- The body of a rubber-faced roller that stretch film drags round against a brake.
- The finished rubber face is 60 across, with at least 4 mm of rubber, glued on.
- A steel disc closes each end and carries a 17 mm shaft. The discs are turned to suit this body and permanently joined to it; there is 521 between their shoulders.
- Film 500 wide presses on the roller with up to 166 N in all, and the brake holds it with 3.9 N m.
- It turns at up to about 360 rpm and must run without visible whip.
- Dry indoor air. One in each machine, 150 a year.

Drawn steel tube already has the round, straight surface that the rubber needs, so the only work is to saw it to 521 and deburr it. An outside diameter of 50 leaves 5 mm for the rubber under a 60 mm face.

Strength hardly matters. 166 N spread over the length bends it with 166 x 0.521 / 8 = 10.8 N m, which is 3 N/mm² on a 2 mm wall. I still take 2 mm, because a thinner tube is easily burnt through or pulled out of round when the end discs are welded in, and that would show as whip. It weighs 1.2 kg, light enough for the film to start.

S235 welds readily to the steel discs. Tube and discs are zinc plated together before the rubber goes on.

The part in FreeCAD (millimetres):

```python
"""Roller tube. The working roller, which the film drags round against the brake"""

import FreeCAD as App
import Part
from FreeCAD import Vector

TUBE_WALL = 2
UPRIGHT_Z = (235, 800)
ROLLER_TUBE = 50
ROLLER_END = (20, 15)
ROLLER_Z = (UPRIGHT_Z[0] + 2, UPRIGHT_Z[1] - 2)


def ring(d, bore, length):
    outer = Part.makeCylinder(d / 2, length)
    return outer.cut(Part.makeCylinder(bore / 2, length))


result = ring(ROLLER_TUBE, ROLLER_TUBE - 2 * TUBE_WALL, ROLLER_Z[1] - ROLLER_Z[0] - 2 * ROLLER_END[0])
Part.show(result)
```
